- Joins a horizontal slide to a vertical linear axis in front of it.
- Datum: the slide's centre, on the plate's rear face; x right, z up.
- Slide behind: M5 threads at x = 0 and ±60, z = ±91; 5 mm dowels at x = 30, z = ±91.
- Vertical axis in front: M6 screws at x = ±19, z = 71, 41, −149 and −189; 6 mm dowels at x = 0, z = 56 and −169. Its channel ends at z = −249.
- Sensor box: M4 at x = −86, z = 82.5 and −22.5.
- A mast's stay lies against the right edge, with M6 screws at z = 50, 65 and 80.
- At the ends of travel, fixed parts below z = −87 come within 102 mm of the centre line. A crushed buffer can take 10 mm of that.
- Load: 451 N downward, 376 mm ahead of the rear face.
- Made 100 times a year.

The holes of two axes meet in this plate, so it must be flat and accurately drilled: I mill both faces of a 6061 plate.

The slide's two dowels stand 182 mm apart. The upper one has a round hole, 5.02 mm wide, and places the plate; the lower one, at z = −91, has an upright slot, 5.04 mm wide and 7 mm long, and squares it. With two round holes on dowels of 5.004 to 5.012 mm, the distances in slide and plate could differ by only 0.008 to 0.016 mm, which ordinary machining doesn't hold every time, so some plates would jam.

The load's moment is 451 × 376 = 170 N m. At the lower row of slide screws about 136 mm of width is left between the holes. Even if the plate took the whole moment there alone, 15 mm of thickness keeps it to about 33 MPa. The edge screws also need this thickness: an M6 thread leaves 4.5 mm on each side.

The upper part is 200 mm wide, to reach the sensor box and the stay. Kept that wide further down, it would strike the fixed parts once a buffer is crushed. Below z = −60 I narrow it to 176 mm, which leaves 4 mm even then. It runs down to z = −259 and backs the vertical channel over its whole lower end.

The part in FreeCAD (millimetres):

```python
"""Carriage plate."""

import FreeCAD as App
import Part
from FreeCAD import Vector

UP = Vector(0, 0, 1)
LEFT = Vector(-1, 0, 0)
BACK, FRONT = Vector(0, 1, 0), Vector(0, -1, 0)


def pair(a, about=0):
    """Two places, a to each side."""
    return (about - a, about + a)


def grid(xs, ys, zs):
    """Every point that these coordinates make; each is a number or several."""
    xs, ys, zs = [(v,) if isinstance(v, (int, float)) else v for v in (xs, ys, zs)]
    return [Vector(x, y, z) for x in xs for y in ys for z in zs]


def row(count, pitch, about=0):
    """Evenly spaced places."""
    return tuple(about + pitch * (k - (count - 1) / 2) for k in range(count))


PITCH = {3: 0.5, 4: 0.7, 5: 0.8, 6: 1, 8: 1.25}
TAP_DRILL = {3: 2.5, 4: 3.3, 5: 4.2, 6: 5, 8: 6.8}
CLEARANCE = {3: 3.4, 4: 4.5, 5: 5.5, 6: 6.6, 8: 9}
LEAD_IN = 0.5
DOWEL_L, DOWEL_PLAY = 12, 0.02  # ISO 2338, pressed in by half its length
DOWEL_SLOT = {5: (7, 5.04)}  # length and width, for the second dowel of a pair
DECK_Z = 660
POST_H = 540
POST_PLATE = 15
POST_TOP = DECK_Z + POST_PLATE + POST_H
EAR_H = 82
EAR_W = 10

X_HALF = 85
X_SADDLE_L = 160
X_NUT_SIDE = 1  # the saddle's end that holds the nut
X_EAR_X = X_HALF + 1 + EAR_W / 2
X_EAR_SCREWS = (pair(X_EAR_X), row(3, X_SADDLE_L / 2 - 20))
X_EAR_DOWELS = (pair(X_EAR_X), X_NUT_SIDE * (X_SADDLE_L / 4 - 10))
Z_MOUNTS = (pair(19), (310, 340, 530, 570))  # screws through the bed
Z_PINS = (325, 550)  # dowels under the bed

Y_LOW = POST_TOP + POST_PLATE
BRIDGE_T = 12
BEAM_LOW = Y_LOW + EAR_H + BRIDGE_T
X_GAP = 2  # between the horizontal axis and the fixed parts below it
BEAM_Z = BEAM_LOW + X_GAP + X_HALF
CARRIAGE_W, CARRIAGE_T, CARRIAGE_SPAN = 200, 15, (-259, 100)
CARRIAGE_WAIST = (176, -60)  # narrower below this height, so that it clears the fixed parts with a buffer crushed
Z_TOP = 1792
STAY_SCREWS = (50, 65, 80)
HUB_SCREWS = pair(52.5)
CARRIAGE_HUB = (-86, 30)


def holes(points, way, d, depth):
    return [Part.makeCylinder(d / 2, depth, p, way) for p in points]


def sunk(points, way, mouth, d):
    """A 90 degree cone at a hole's mouth."""
    return [Part.makeCone(mouth / 2, d / 2, (mouth - d) / 2, p, way) for p in points]


def seat(points, way, d, depth):
    """A fitting bore with its lead-in."""
    return holes(points, way, d, depth) + sunk(points, way, d + 2 * LEAD_IN, d)


def dowel_seats(points, way, d):
    return seat(points, way, d, DOWEL_L / 2 + 0.5)


def dowel_slot(point, way, along, d, depth):
    """Points at the other dowel, so that the distance between the two is free."""
    length, width = DOWEL_SLOT[d]
    tip = along * (length / 2)
    end = along * ((length - width) / 2)
    side = way.cross(along) * (width / 2)
    a, b = point + end + side, point + end - side
    c, e = point - end - side, point - end + side
    wire = Part.Wire([
        Part.Arc(a, point + tip, b).toShape(),
        Part.LineSegment(b, c).toShape(),
        Part.Arc(c, point - tip, e).toShape(),
        Part.LineSegment(e, a).toShape(),
    ])
    return [Part.Face(wire).extrude(way * depth)]


def tapped(points, way, m, depth):
    """A blind thread; the drill goes three pitches deeper."""
    return holes(points, way, m, depth) + holes(points, way, TAP_DRILL[m], depth + 3 * PITCH[m])


def countersunk(points, way, m, depth):
    return holes(points, way, CLEARANCE[m], depth) + sunk(points, way, 2.24 * m, CLEARANCE[m])  # ISO 10642


def mirrored(half):
    """A whole outline from its right half."""
    return [*half, *[(-x, z) for x, z in reversed(half)]]


xs, ys = Z_MOUNTS
(low, top), wide, narrow, waist = CARRIAGE_SPAN, CARRIAGE_W / 2, CARRIAGE_WAIST[0] / 2, CARRIAGE_WAIST[1]

points = [Vector(x, 0, z) for x, z in mirrored([(narrow, low), (narrow, waist), (wide, waist + wide - narrow), (wide, top)])]
carriage = Part.Face(Part.makePolygon(points + points[:1])).extrude(FRONT * CARRIAGE_T)

# the edges through the thickness: 2 mm at the ends, 8 mm at the waist
for radius, at_end in ((2, True), (8, False)):
    corners = [(p.x, p.z) for p in points if (p.z in (low, top)) == at_end]
    edges = [e for e in carriage.Edges
             if abs(e.CenterOfMass.y + CARRIAGE_T / 2) < 0.01
             and any(abs(e.CenterOfMass.x - x) < 0.01 and abs(e.CenterOfMass.z - z) < 0.01 for x, z in corners)]
    carriage = carriage.makeFillet(radius, edges)

lower, upper = grid(X_EAR_DOWELS[1], 0, X_EAR_DOWELS[0])
cuts = holes([upper], FRONT, 5 + DOWEL_PLAY, CARRIAGE_T)
cuts += dowel_slot(lower, FRONT, UP, 5, CARRIAGE_T)
cuts += dowel_seats(grid(0, -CARRIAGE_T, [Z_TOP - y - BEAM_Z for y in Z_PINS]), BACK, 6)
cuts += countersunk(grid(X_EAR_SCREWS[1], -CARRIAGE_T, X_EAR_SCREWS[0]), BACK, 5, CARRIAGE_T)
cuts += holes(grid(xs, 0, [Z_TOP - y - BEAM_Z for y in ys]), FRONT, 6, CARRIAGE_T)
cuts += holes(grid(CARRIAGE_HUB[0], 0, [CARRIAGE_HUB[1] + z for z in HUB_SCREWS]), FRONT, 4, CARRIAGE_T)
cuts += tapped(grid(CARRIAGE_W / 2, -CARRIAGE_T / 2, STAY_SCREWS), LEFT, 6, 12)
for tool in cuts:
    carriage = carriage.cut(tool)

result = carriage.removeSplitter()
Part.show(result)
```
